Design the screen for the air openings of an outdoor electrical cabinet. Two sit in the floor and two on kerbs above the top, sheltered by the roof.

- Every opening is 180 × 70 mm with 3 mm corners. Round it is a flat landing 10 mm wide, of stainless 304.
- Protection is IP44: a 1 mm wire, pushed with 1 N, must not enter. Insects must stay out too.
- Air moves by its own warmth, without a fan, so as much of the opening as practical should be free: at least 3,000 mm² for each screen.
- Above the upper screens, 6.5 mm is left to the roof.
- -25 to 45 °C, damp air, never repainted or replaced.
- 800 are needed each year.

A 1 mm wire sets the width of the slits: 0.9 mm keeps it out. Each screen has 46 of them, 85 mm long, in two columns at 3 mm pitch. Together they leave 46 × 85 × 0.9 = 3,500 mm² free.

The bars between slits are 2.1 mm wide and 0.5 mm thick. Pushed with 1 N in the middle, a bar 85 mm long held at both ends sees 85 / 8 / (2.1 × 0.5² / 6) = 121 MPa. Without the 5 mm rib down the centre, the bars would be 175 mm long and see 250 MPa, above the yield of about 210 MPa for stainless 304. The rib costs little air.

The outline of 200 × 90 mm covers the landing, where the screen is spot-welded. It is a flat laser-cut blank with no bends. Stainless steel is needed because a coated sheet would be bare along the edges of all 46 slits, in damp air. One pattern serves floor and top, since their openings are alike.

CAD program (CadQuery, mm):

```python
"""Vent screen. Slits under 1 mm keep insects and wires out"""

import cadquery as cq

VENT_W, VENT_D = 180, 70
SCREEN_T = 0.5
SCREEN_LAP = 10
SLIT_W, SLIT_PITCH, SLITS = 0.9, 3, 23

screen = (
    cq.Workplane("XY")
    .rect(VENT_W + 2 * SCREEN_LAP, VENT_D + 2 * SCREEN_LAP)
    .extrude(SCREEN_T)
    .edges("|Z")
    .fillet(3)
)
slits = (
    cq.Workplane("XY")
    .rarray(VENT_W / 2, SLIT_PITCH, 2, SLITS)
    .rect(VENT_W / 2 - 5, SLIT_W)
    .extrude(SCREEN_T)
)

result = screen.cut(slits)
```
